Two arms of a scissor lift cross at their middles, and need a pin there that stays fast in one arm while the other turns on it.

1. Inner arm: its bush is 21 mm long, with a bore of 8.97 mm. The pin must be fixed in this one.
2. Outer arm: an equal bush, starting 0.1 mm beyond the first. It turns through 97° and needs about 0.05 mm of running play.
3. The outer end must be closed by an M6 button screw with a 10.5 mm head, leaving 0.1 to 0.3 mm of end play in all.
4. On the inner side there is 8 mm of room beyond the bush.
5. Load: 1,500 N across the pin, in the middle of the outer arm.
6. Damp indoor air; slow, occasional movement.
7. 1,000 pieces a year. A fifth of them hold a link instead, in a bracket 42.1 mm wide with two 9 mm holes, and are pressed into the first hole.

One pin needs two fits, so its diameter changes along its length. The first 20 mm is 9.04 mm, a press fit in the inner bush. The rest is 8.92 mm and runs with 0.05 mm of play in the outer one. The length under the head is 42.2 mm, against 42 mm of bushes, which leaves 0.2 mm of end play once the screw is tight on the pin's end.

The load stands 10.6 mm from the joint between the arms: 16 N m, or about 230 MPa on 8.92 mm. That section must stay solid. The M6 thread is 14 mm deep and its drill stops 17 mm from the end, 4 mm short of the joint.

The pin is turned from 303 hexagon bar, which cuts freely and resists damp. The bar must be ordered cold drawn, with a proof stress of at least 350 MPa, 1.5 times the 230 MPa above; annealed 303 may yield at about 200 MPa, and the pin would bend. The bar's own 13 mm flats make the head, 5 mm thick, which stops the pin as it is pressed home.

The model, in CadQuery:

```python
"""Centre pin."""

import math

import cadquery as cq

ARM_THICK = 20
BUSH_BORE = 9
BUSH_LIP = 0.5
BUSH_PRESS = 0.04  # the pin's seat over the 9 mm bore, before that closes
BUSH_CLOSURE, JOURNAL_PLAY = 0.03, 0.05  # a bush's bore closes as it is pressed in; the running play comes on top
BUSH_L = ARM_THICK + 2 * BUSH_LIP
JOURNAL_D = BUSH_BORE - BUSH_CLOSURE - JOURNAL_PLAY
END_PLAY = 0.1
LEAD_IN = 0.4
ROD_D = 10
LAYER = BUSH_L + END_PLAY  # one layer of arms
PIVOT_THREAD, PIVOT_TAP = 6, 14
PIN_HEAD_AF, PIN_HEAD = 13, 5
CAMERA_THREAD = 6.35
CAMERA_PITCH = 1.27
PITCH = {3: 0.5, 4: 0.7, 5: 0.8, 6: 1, CAMERA_THREAD: CAMERA_PITCH, 12: 1.5}


def half_section(points):
    """The half section of a round piece, from (radius, z) points."""
    return cq.Workplane("XZ").polyline(points).close()


def drill_depth(size, depth):
    """How deep the tap drill goes at full diameter, under a thread of that depth."""
    return depth + 3 * PITCH[size]


def tapped_hole(body, size, depth):
    """A blind thread, down from the top face, with the tap drill's run-out."""
    core = size - PITCH[size]
    return (
        body.faces(">Z").workplane().hole(size, depth)
        .faces(">Z").workplane().hole(core, drill_depth(size, depth))
    )


def pin_outline(journal, neck=0, d=JOURNAL_D):
    """A pin from under its head: an optional neck of diameter ROD_D, then the journal."""
    start = [(ROD_D / 2, 0), (ROD_D / 2, neck - LEAD_IN)] if neck else []
    return [*start, (d / 2, neck), (d / 2, neck + journal - LEAD_IN), (d / 2 - LEAD_IN, neck + journal)]


PIN_SEAT = (BUSH_BORE + BUSH_PRESS) / 2  # a centre pin is pressed into one arm's bush, and the other arm turns on it
CENTRE_PIN = [(PIN_SEAT, 0), (PIN_SEAT, ARM_THICK - LEAD_IN), (JOURNAL_D / 2, ARM_THICK), *pin_outline(2 * LAYER)[1:]]

length = CENTRE_PIN[-1][1]
shank = half_section([(0, 0), *CENTRE_PIN, (0, length)]).revolve(360, (0, 0), (0, 1))
pin = (
    cq.Workplane("XY")
    .polygon(6, PIN_HEAD_AF / math.cos(math.pi / 6))
    .extrude(-PIN_HEAD)
    .union(shank)
)

result = tapped_hole(pin, PIVOT_THREAD, PIVOT_TAP)
```
